A split collar grips the plastic pressure case of an underwater instrument. Something soft is needed between them to take up tolerances and protect the case.

- The case is 172 mm in diameter there.
- The collar's halves close face to face, to a bore of 175.4 mm. The collar is 25 mm high.
- Measured up from the collar's underside, the case is free for 46 mm, where a flange begins.
- Above the collar, four feet stand round the case, their inner sides 89.5 mm from its axis.
- Separate bolts carry the instrument's weight. At depth the case shrinks, and grip may be lost there.
- It is fitted before the collar and must stay in place meanwhile.
- Sea water, nine months at a time. Ten a year.

The closed collar leaves 1.7 mm of radial space. A 2 mm EPDM sheet fills it with 0.3 mm of squeeze, or 15%. Because the collar's halves meet face to face, the bolts cannot change that figure. EPDM lasts well in sea water.

A moulded sleeve would need a tool for ten pieces a year. A strip cut from sheet and wrapped round the case does the same work. Its ends stop about 3 mm short of each other, so they cannot overlap and make a hard spot under the collar.

The strip is 42 mm wide. It covers the collar's full 25 mm and runs 17 mm above it, inside the 46 mm available. Uncompressed, its outside radius is 88 mm, which clears the feet by 1.5 mm. It is stuck to the case, so it stays put while the collar goes on.

The model, in build123d:

```python
"""Liner. A rubber strip, wrapped round the housing."""

from build123d import *

LINER_T = 2
LINER_W = 42
LINER_GAP = 2
HOUSING_D = 172
LINER_D = HOUSING_D + 2 * LINER_T


def section(points):
    """A half section (r, z) for a revolve about Z."""
    with BuildSketch(Plane.XZ) as sketch:
        Polygon(*points, align=None)
    return sketch.sketch


with BuildPart() as liner:
    revolve(section([(HOUSING_D / 2, 0), (LINER_D / 2, 0), (LINER_D / 2, LINER_W), (HOUSING_D / 2, LINER_W)]), Axis.Z, 360 - LINER_GAP)

result = liner.part
```
